This part closes the width adjuster behind the pelvis of a walking exoskeleton. Two flat sliders run in an open housing, 280 × 86 mm. Datum: middle of the housing's rim, x along it.

- Hold down the slider liners, flush with the rim at x = ±44 to ±134, y = ±28.5 to ±36.
- M4 threads in the rim at x = ±60 and ±118, y = ±39.5.
- Locate a knob bearing by its 19.8 mm spigot at the centre, and take its two M4 screws at x = ±23.
- Carry M5 stop screws at (-90, 14) and (90, -14).
- Carry an M10 × 1 index plunger at (-110, 0). Its pin reaches 12 mm below its seat and lifts 5 mm. The sliders' faces lie 1.5 mm below the rim.
- A sagging wearer twists each slider about its length with 83 N m.
- Indoor use, 60 a year.

The plunger settles the thickness. With 6 mm of lid and the 1.5 mm gap, the pin enters the slider by 12 - 7.5 = 4.5 mm, and a 5 mm lift frees it with 0.5 mm to spare. A 5 mm lid would leave it caught.

The twist presses on the liners about 62 mm apart, so 83,000 / 62 = 1.3 kN lifts one edge of the lid at each side. Two M4 screws stand close outside that edge and take about 0.7 kN each.

I mill it from 6061 plate, 280 × 92 mm. Four pockets on the inner side leave a 2 mm skin and save weight. They stop at y = ±26, so the full thickness bears on the liners. They also leave solid metal round the plunger, the stop screws and the collar's screws, whose threads run through the full 6 mm. The centre hole is 20 mm for the spigot.

The part in build123d (millimetres):

```python
"""Beam lid. X and Y start at the middle of the housing's rim; Z points out of the housing, and the rim lies at z = 229.5, not at 0."""

from math import acos, atan2, cos, degrees, hypot, radians, sin
from build123d import *

ORIGIN = (0, 0)


def polar(radius, angle, centre=ORIGIN):
    return centre[0] + radius * cos(radians(angle)), centre[1] + radius * sin(radians(angle))


def pairs(*points):
    """Each point and its image across the centre line."""
    return [(side * x, y) for x, y in points for side in (1, -1)]


def box_corners(x0, x1, y0, y1, low, high=None):
    """The four corner circles of a rectangle, with radius low at y0 and high at y1."""
    high = high or low
    return [(x0 + low, y0 + low, low), (x1 - low, y0 + low, low), (x1 - high, y1 - high, high), (x0 + high, y1 - high, high)]


CLEAR = {3: 3.4, 4: 4.5, 5: 5.5, 6: 6.6}
BAR_Z0 = 7.5
RIB_TOP = 17
SKIN = 2
BEAM_HALF = 140
BEAM_H = 86
BEAM_LID_T = 6
RACK_Z0 = 220
BEAM_Z1 = RACK_Z0 - BAR_Z0 + RIB_TOP
WIDTH_PLUNGER, WIDTH_STOP = -110, (-90, 14)
BEAM_LID_SCREWS = pairs(*[(x, y) for x in (60, 118) for y in (39.5, -39.5)])
COLLAR_SCREWS = pairs((23, 0))


def tangent(a, b):
    """The direction, from their centres, in which a taut band leaves circle a and meets circle b."""
    return degrees(atan2(b[1] - a[1], b[0] - a[0]) - acos((a[2] - b[2]) / hypot(b[0] - a[0], b[1] - a[1])))


def outline(circles, z=0):
    """The face inside a taut band led anticlockwise round circles (x, y, radius); a negative radius is a hollow."""
    normals = [tangent(a, b) for a, b in zip(circles, circles[1:] + circles[:1])]
    edges = []
    for k, (x, y, r) in enumerate(circles):
        start, end, after = normals[k - 1], normals[k], circles[(k + 1) % len(circles)]
        sweep = (end - start) % 360 if r > 0 else -((start - end) % 360)
        edges.append(Edge.make_three_point_arc(*[(*polar(r, start + sweep * f, (x, y)), z) for f in (0, 0.5, 1)]))
        edges.append(Edge.make_line((*polar(r, end, (x, y)), z), (*polar(after[2], end, after), z)))
    return Face(Wire(edges))


def slab(circles, z0, z1, mode=Mode.ADD):
    extrude(outline(circles, z0), amount=z1 - z0, dir=(0, 0, 1), mode=mode)


def boss(d, z0, z1, points=(ORIGIN,), mode=Mode.ADD):
    with Locations(*[(x, y, (z0 + z1) / 2) for x, y in points]):
        Cylinder(d / 2, abs(z1 - z0), mode=mode)


def hole(d, z0, z1, points=(ORIGIN,)):
    boss(d, z0, z1, points, Mode.SUBTRACT)


top = BEAM_Z1 + BEAM_LID_T
with BuildPart() as lid:
    slab(box_corners(-BEAM_HALF, BEAM_HALF, -BEAM_H / 2 - 3, BEAM_H / 2 + 3, 5), BEAM_Z1, top)
    for x0, x1 in ((-136, -119), (-82, -31), (31, 82), (98, 136)):
        slab(box_corners(x0, x1, -26, 26, 7), BEAM_Z1, top - SKIN, Mode.SUBTRACT)
    hole(20, BEAM_Z1, top)
    hole(CLEAR[4], BEAM_Z1, top, BEAM_LID_SCREWS)
    hole(4, BEAM_Z1, top, COLLAR_SCREWS)
    hole(5, BEAM_Z1, top, [WIDTH_STOP, (-WIDTH_STOP[0], -WIDTH_STOP[1])])
    hole(10, BEAM_Z1, top, [(WIDTH_PLUNGER, 0)])

result = lid.part
```
